- Fixed half of a plug-in joint for a drone arm whose rotor turns anticlockwise.
- Datum: inner end, z = 0, outward along the arm; angles from the top, anticlockwise seen from the mouth.
- Frame: plates above and below, 52 mm apart, each with M3 screws at z = 4 and 56, 6 mm either side of centre, and 3 mm dowels between them.
- Arm: its shoulder stops at z = 126. It bears on a 51.92 mm crown at z = 76 and a 52.92 mm land from z = 114, whose O-ring at z = 117 seals in the bore. Its 4.1 mm keyways lie at 0° and 120°; arms of the other hand have 0° and 150° and must not enter.
- Connector disc: 51.8 mm, 3 mm thick, at z = 64, notched at the top.
- Collar: slides on from the inner end, 56.3 mm bore, and pulls against this part; 62.6 mm inside where the flange sits, but its M62 x 1.5 thread, 60.4 mm across the crests, must first pass over the flange.
- Foam seal of 56 mm bore at z = 102 to 107.
- Load: 63 N upward, 504 mm beyond z = 126.
- Rain and grit. 180 a year.

The joint must be round, straight and repeatable, so it is turned from 6061-T6 and hard anodised against wear. The arm guides in two bores, 52 mm deep inside and 53 mm near the mouth. Both are turned to H7; of the 0.08 mm of play, hard anodising 25 µm thick on both parts, half of it growth, takes 4 × 0.0125 = 0.05 mm and leaves about 0.03 mm, or 0.06 mm with the bore at the top of H7. A 50 µm coat would take 0.10 mm and keep the arm out. The step lets the nose pass the outer bore freely before it starts to fit, and a flared mouth helps gloved hands and leads in the arm's O-ring.

Holes at z = 84 take two 4 mm pins that stand 3 mm into the bore at 0° and 120°, so only this hand of arm goes in, and only upright. A third pin at the top clocks the connector disc, which rests on a step at z = 64.

A 60 mm flange, 4 mm thick, gives the collar its pull. Nothing behind it exceeds 56 mm, so the collar slides on from the inner end.

The load is 63 × 0.504 = 32 N·m at the mouth. Flats milled at ±26 mm on two lands seat the frame plates; dowels take the shear and screws hold. Between the lands the body is waisted to 48 mm to save weight.

CAD program (FreeCAD, mm):

```python
"""Arm socket CCW; +X is its top."""

import math

import FreeCAD as App
import Part
from FreeCAD import Vector

THICK = 3
DOWEL_D = 3
SOCKET_LEN = 126
SOCKET_D = 56
SOCKET_BORE = 43
SOCKET_WAIST = 48
LAND_W, LANDS, FLAT, FLAT_END = 8, (0, 52), 26, 62
LAND_HOLES = [(z + LAND_W / 2, y) for z in LANDS for y in (6, -6)]
LAND_DOWELS = [z + LAND_W / 2 for z in LANDS]
TIP_D = 52
FIT_D = 53
NOSE = 56
TIP_SEAT = 95
FLANGE_D, FLANGE_W = 60, 4
KEYS = {"CCW": (0, 120), "CW": (0, 150)}  # degrees from the top: an arm goes in upright only, and only into a socket of its own hand
KEY_D = 4
KEY_LEN = 5
KEY_Z = 14
PLUG_Z, CARRIER_GAP = 17, 20
CARRIER_Z = SOCKET_LEN - NOSE + PLUG_Z - CARRIER_GAP - THICK
PIN_PRESS = 0.02


def turned(profile):
    """A body of revolution about Z, from (diameter, z) corners."""
    points = [Vector(d / 2, 0, z) for d, z in profile]
    face = Part.Face(Part.makePolygon(points + points[:1]))
    return face.revolve(Vector(0, 0, 0), Vector(0, 0, 1), 360)


def radial(z, d, angles=(0, 180)):
    """Places on a cylinder of diameter d, each with the direction pointing out of it."""
    outward = [Vector(math.cos(math.radians(a)), math.sin(math.radians(a)), 0) for a in angles]
    return [(out * (d / 2) + Vector(0, 0, z), out) for out in outward]


def holes(places, radius, depth):
    """Cutters that go in to depth, and stand 1 mm proud of the surface."""
    return [Part.makeCylinder(radius, depth + 1, at + out, out * -1) for at, out in places]


def socket_profiles():
    """Outside and bore, as (diameter, z) from the inner end, over which the collar goes on."""
    flange_z = SOCKET_LEN - FLANGE_W
    outside = [(SOCKET_D - 1, 0), (SOCKET_D, 0.5), (SOCKET_D, LAND_W), (SOCKET_WAIST, LAND_W), (SOCKET_WAIST, LANDS[1]), (SOCKET_D, LANDS[1]),
               (SOCKET_D, flange_z), (FLANGE_D, flange_z), (FLANGE_D, SOCKET_LEN - 0.3), (FLANGE_D - 0.6, SOCKET_LEN)]
    bore = [(SOCKET_BORE + 1, 0), (SOCKET_BORE, 0.5), (SOCKET_BORE, LANDS[1] + LAND_W), (SOCKET_WAIST, CARRIER_Z), (TIP_D, CARRIER_Z),
            (TIP_D, TIP_SEAT), (FIT_D, TIP_SEAT + 3), (FIT_D, SOCKET_LEN - 2), (FIT_D + 1.2, SOCKET_LEN)]
    return outside, bore


def socket_pins(hand):
    """The pin that clocks the connector disc, then the two keys."""
    return radial(CARRIER_Z + THICK - 0.5, SOCKET_D, (0,)) + radial(SOCKET_LEN - NOSE + KEY_Z, SOCKET_D, KEYS[hand])


def socket_taps():
    return [(Vector(s * FLAT, y, z), Vector(s, 0, 0)) for s in (1, -1) for z, y in LAND_HOLES]


def socket_dowels():
    return [at for z in LAND_DOWELS for at in radial(z, 2 * FLAT)]


hand = "CCW"

outside, bore = socket_profiles()
part = turned(outside + bore[::-1])
for x in (FLAT, -FLAT - SOCKET_D):
    part = part.cut(Part.makeBox(SOCKET_D, SOCKET_D, FLAT_END, Vector(x, -SOCKET_D / 2, 0)))
part = part.cut(holes(socket_taps(), 1.5, 9)
                + holes(socket_dowels(), (DOWEL_D - PIN_PRESS) / 2, 9)
                + holes(socket_pins(hand), (KEY_D - PIN_PRESS) / 2, KEY_LEN))

result = part
Part.show(result)
```
